Hang a battery pack under a drone's left rail; 20 a year. Datum: the axis of the rail, a 25 mm carbon tube running fore and aft, at the pack's middle.

The pack is 44 wide, 155 long and 48 mm deep, weighs 585 g and sees 4 g. It sits 16 mm inboard, its top 17 mm below the axis. Two straps, 18 × 1.2 mm, go round it 22 mm ahead and behind. Its connector, 22 × 11 mm, faces down 25 mm inboard and 100 mm behind, and is pushed and pulled with 40 N at each pack change. A fuse, 12 × 41 mm, lies 22.5 mm inboard and 52.5 mm behind, above the pack.

Two 5.5 mm leads run forward along the top of the rail; they are held 64 mm ahead, and must not stray towards the propeller inboard. The wing's root rib stands 32.5 mm outboard; an M4 screw enters it 20 mm above the axis, at the datum.

This is a holder for five things at odd places, with light loads: the pack pulls 0.585 × 9.81 × 4 = 23 N. One PA12 print replaces a bracket for each, and needs no tooling.

Three rings, 11 mm wide, slide onto the rail and are bonded. Their bore is 25.2 mm. A 2.5 mm plate hangs under them, with a lip at each end 0.5 mm clear of the pack, so the straps needn't stop it sliding. Between plate and rail 2 mm stay free, which lets the 1.2 mm straps through.

The connector needs a stiff tail. It is 6 mm thick and 28 mm wide, and runs round the fuse into the rear ring. At its narrowest, beside the fuse, it is about 14 mm wide, and 40 N at 24 mm bends it with 960/84 = 11 MPa, which PA12 bears. A strip along the top joins the rings and carries an eye that keeps the leads over the rail. At the middle a lug with a 6 mm flange takes the wing's screw.

CAD program (FreeCAD, mm):

```python
"""Left battery cradle. Three rings on the rail, the pack's plate under them, a strip over them, and the lug of the rear wing screw; a tail holds the pack's socket.
The origin is the datum, with X outboard, Y up and Z ahead along the rail. The constants give places in the airframe: x outboard, y aft, z up."""

import FreeCAD as App
import Part
from FreeCAD import Vector

ROOT_X = 302
RAIL_X = 270
RAIL_Z = 4
RAIL_D = 25
RING_R = 15
WING_SCREW_Z = 24
PACK, PACK_X, PACK_Y, CRADLE_Z, CRADLE_T = (44, 155, 48), 254, 182, -13, 2.5
FUSE, FUSE_AT = (12, 41, 8), (247.5, 234.5)  # MIDI
LEAD_EYE_Y = 118
PACK_SOCKET, PACK_SOCKET_AT = (22, 11, 15.5), (245, 282)  # XT90
TAIL_W, TAIL_T = PACK_SOCKET[0] + 6, 6  # the cradle's tail bears the plug's push and pull at each pack change
WING_X = ROOT_X + 0.5
LEG_BLOCK_END = WING_X - RAIL_X
FLANGE_T = 6
FLANGE_TOP, WING_SCREW_HOLE = WING_SCREW_Z - RAIL_Z + 6, 4.5

floor, reach, rings, tail = CRADLE_Z - RAIL_Z, PACK[1] / 2, (-72, 0, 72), PACK_Y - PACK_SOCKET_AT[1]


def box_on(x, y, z, width, height, length):
    """A box that stands on height y, centred on x and z."""
    return Part.makeBox(width, height, length, Vector(x - width / 2, y, z - length / 2))


solids = []
for z in rings:
    solids.append(Part.makeCylinder(RING_R, 11, Vector(0, 0, z - 5.5)))
    solids.append(box_on(0, floor, z, 16, 8, 11))

pack_x = PACK_X - RAIL_X
solids.append(box_on(pack_x, floor, 0, PACK[0], CRADLE_T, 2 * reach + 1))
for s in (1, -1):  # lips at the pack's ends
    solids.append(box_on(pack_x, floor + CRADLE_T - 12, s * (reach + 0.5 + CRADLE_T / 2), PACK[0] - 16, 12, CRADLE_T))

# the tail runs round the fuse into the rear ring
inner, outer = (PACK_SOCKET_AT[0] - RAIL_X + s * TAIL_W / 2 for s in (-1, 1))
fuse_x, fuse_z = FUSE_AT[0] + FUSE[0] / 2 + 1.5 - RAIL_X, PACK_Y - FUSE_AT[1] - FUSE[1] / 2 - 1.5
tip, neck, root = tail - PACK_SOCKET[1], tail + PACK_SOCKET[1], rings[0] + 5
outline = [(inner, tip), (outer, tip), (outer, neck), (0, -reach - CRADLE_T), (0, root), (fuse_x, root), (fuse_x, fuse_z), (inner, fuse_z)]
points = [Vector(x, floor, z) for x, z in outline]
tail_plate = Part.Face(Part.makePolygon(points + points[:1])).extrude(Vector(0, TAIL_T, 0))
corners = []
for x, z in ((outer, neck), (fuse_x, fuse_z)):
    middle = Vector(x, floor + TAIL_T / 2, z)
    corners += [e for e in tail_plate.Edges if e.CenterOfMass.distanceToPoint(middle) < 0.001]
tail_plate = tail_plate.makeFillet(3, corners)
socket = box_on(PACK_SOCKET_AT[0] - RAIL_X, floor, tail, PACK_SOCKET[0] + 0.2, TAIL_T, PACK_SOCKET[1] + 0.2)
solids.append(tail_plate.cut(socket))

# an eye on the strip keeps the leads from the blades
eye_z = PACK_Y - LEAD_EYE_Y
eye = box_on(-3, RING_R - 1.2, eye_z, 18, 10, 5)
solids.append(eye.cut(box_on(-3, RING_R - 1.2, eye_z, 14, 8, 5)))
solids.append(box_on(-3, RING_R - 1.2, 0, 22, 1.6, 2 * reach))

end, top = LEG_BLOCK_END, FLANGE_TOP
outline = [(8, -8), (end, 0), (end, top), (end - FLANGE_T, top), (end - FLANGE_T, 11), (8, 11)]
points = [Vector(x, y, -5.5) for x, y in outline]
solids.append(Part.Face(Part.makePolygon(points + points[:1])).extrude(Vector(0, 0, 11)))

part = solids[0].multiFuse(solids[1:]).removeSplitter()

part = part.cut(Part.makeCylinder(RAIL_D / 2 + 0.1, -2 * tip, Vector(0, 0, tip)))
part = part.cut(Part.makeCylinder(WING_SCREW_HOLE / 2, FLANGE_T, Vector(end, WING_SCREW_Z - RAIL_Z, 0), Vector(-1, 0, 0)))
for z in (0, 56):
    part = part.cut(box_on(pack_x - 6, floor - 5, z, 22, 10, 18))

result = part.removeSplitter()
Part.show(result)
```
